Three of these close on a common centre in a pneumatic gripper, 3,000 a year. Each slides 5 mm outward from closed and carries the user's finger. Sizes are for the closed jaw, from the gripper's axis and front face.

- Guide: an anodised radial T-slot. Neck 8 mm wide to 5.5 deep, foot 14 wide to 12.5, then a channel 8 wide to 13. The foot's inner corners have a 6.2 mm radius, centred 9.6 from the axis.
- Drive: a wedge's rib at 30° to the axis, 2.6 thick and 7.7 wide, on a 3.4 mm web with 3 mm free behind the rib. Its outer face lies 11.55 from the axis at 10.7 deep, and farther out below.
- The wedge, 26 mm across, is lowered in from the front with the jaw 6 mm out.
- Cover: 1.5 thick, edge at 12.2.
- Finger: 8 mm fork, radial M4 screw 6.5 above the face.
- Load: 107 N either way, 20 above the face.
- Greased, 1.5 million cycles a year.

Millions of greased strokes under a tipping load need hard, true faces. The jaw is 16MnCr5, milled with grinding stock, case hardened, ground and blackened.

The neck is 7.93 mm wide. The foot is 13.6 mm wide and bears on both sides of a keel, so the grinding of its lower face is confined to two strips. Its inner corners have a 6 mm radius to fit the slot's end.

The slanted slot is 2.64 mm thick, 0.04 more than the rib. Two lips 2.8 mm thick hook behind the rib and pull the jaw shut. The neck ends 7 mm from the axis, with a 0.6 mm chamfer, so the wedge's rim can pass when the jaw is 6 mm out.

The post is 6 mm thick and 12 mm high, and starts at 12.8 mm, clear of the cover. Beside the M4 hole it sees 107 x 13.5 / 23.6 = 61 MPa.

The model, in CadQuery:

```python
"""Jaw."""

import math
import cadquery as cq

body_d = 45
thread_chamfer = 0.15
slot_w = 8
lip_h = 5.5
tee_h = 7
rail_depth = lip_h + tee_h
guide_play = 0.07  # before hard anodising, which takes up 0.03; each jaw is matched to its slot for 0.02 to 0.04
cover_t = 1.5
spigot_l = 4.3
bore_depth = 20
piston_l = 7
piston_stroke = bore_depth - spigot_l - piston_l
ramp_angle = 30
ramp_at = 10
rib_t = 2.6
hook_play = 0.04  # both faces of rib and slot are ground
wedge_gap = 0.5  # to the cover, jaws open
wedge_closed = -(cover_t + wedge_gap + piston_stroke)
jaw_w = slot_w - guide_play
post_x = 12.8
post_t = 6
post_h = 12
post_chamfer = 0.3
jaw_end = post_x + post_t
finger_hole_d = 4  # M4 for the user's finger
finger_hole_z = 6.5
finger_sink_d = finger_hole_d + 2 * thread_chamfer
shelf_z = -(cover_t + wedge_gap)
foot_w = 13.6
foot_top = -lip_h - guide_play / 2
foot_bottom = -rail_depth + guide_play / 2
keel_w = 7.6
keel_bottom = -12.85
neck_nose_x = 7  # behind the lips' tips, so that the rib drops on to the lips
nose_lead = 0.6
foot_nose_x = 5.2
foot_round_x, foot_round = 9.7, 6  # middle and radius of the foot's inner corners
hook_slot_w = 8.1
hook_neck_w = 4
hook_lip_t = 2.8


def polar(radius, angle):
    return radius * math.cos(math.radians(angle)), radius * math.sin(math.radians(angle))


def radial_plane(angle, x, z=0):
    """Looks outward at that angle, x from the axis; its X runs round the body and its Y along it."""
    return cq.Plane(origin=(*polar(x, angle), z), xDir=(*polar(1, angle + 90), 0), normal=(*polar(1, angle), 0))


def ramp_plane(angle, at, z=0):
    """Parallel to the wedge's ramp at that angle; its X runs across the ramp and its Y up it."""
    out, rise = polar(1, ramp_angle)
    normal = cq.Vector(*polar(out, angle), rise)
    return cq.Plane(origin=cq.Vector(0, 0, z) + normal * at, xDir=(*polar(1, angle + 90), 0), normal=normal)


def both_sides(half):
    """The whole outline of a shape that is symmetric about X."""
    return [(x, -y) for x, y in half] + half[::-1]


def foot_outline():
    """One side of the jaw's foot from above, before its inner corners are rounded to fit the slot's end."""
    return [(foot_round_x - foot_round, foot_w / 2), (jaw_end - post_chamfer, foot_w / 2), (jaw_end, foot_w / 2 - post_chamfer)]


def neck_outline():
    return [(neck_nose_x, jaw_w / 2), (jaw_end - post_chamfer, jaw_w / 2), (jaw_end, jaw_w / 2 - post_chamfer)]


def post_outline():
    return [(post_x, jaw_w / 2 - post_chamfer), (post_x + post_chamfer, jaw_w / 2), *neck_outline()[1:]]


foot_plane = cq.Workplane("XY", origin=(0, 0, keel_bottom))
foot = (
    foot_plane.polyline(both_sides(foot_outline())).close()
    .extrude(foot_top - keel_bottom)
    .edges("|Z and <X").fillet(foot_round)
    .cut(cq.Workplane("XY", origin=(0, 0, keel_bottom)).rect(2 * foot_nose_x, foot_w).extrude(foot_top - keel_bottom))
)
neck = (
    cq.Workplane("XY", origin=(0, 0, foot_top))
    .polyline(both_sides(neck_outline())).close()
    .extrude(shelf_z - foot_top)
    .faces(">Z").edges("<X").chamfer(nose_lead)
)
post = (
    cq.Workplane("XY", origin=(0, 0, shelf_z))
    .polyline(both_sides(post_outline())).close()
    .extrude(post_h - shelf_z)
    .faces(">Z").edges().chamfer(post_chamfer)
)
jaw = foot.union(neck).union(post)

# The foot rides on both sides of a keel
jaw = jaw.cut(
    cq.Workplane("XY", origin=(0, 0, foot_bottom))
    .pushPoints([(0, (keel_w + foot_w) / 2), (0, -(keel_w + foot_w) / 2)])
    .rect(body_d, foot_w)
    .extrude(-1)
)

# Slanted T-slot for the wedge's rib
slot_t = rib_t + hook_play
ramp = ramp_plane(0, ramp_at + hook_play / 2, wedge_closed)
jaw = (
    jaw.cut(cq.Workplane(ramp).rect(hook_slot_w, body_d).extrude(-slot_t))
    .cut(cq.Workplane(ramp).rect(hook_neck_w, body_d).extrude(-slot_t - hook_lip_t))
    .cut(cq.Workplane(ramp).workplane(offset=-slot_t - hook_lip_t).rect(body_d, body_d).extrude(-10))
)

for plane in (radial_plane(0, jaw_end, finger_hole_z), radial_plane(180, -post_x, finger_hole_z)):
    jaw = jaw.copyWorkplane(cq.Workplane(plane)).cskHole(finger_hole_d, finger_sink_d, 90, depth=post_t)

result = jaw
```
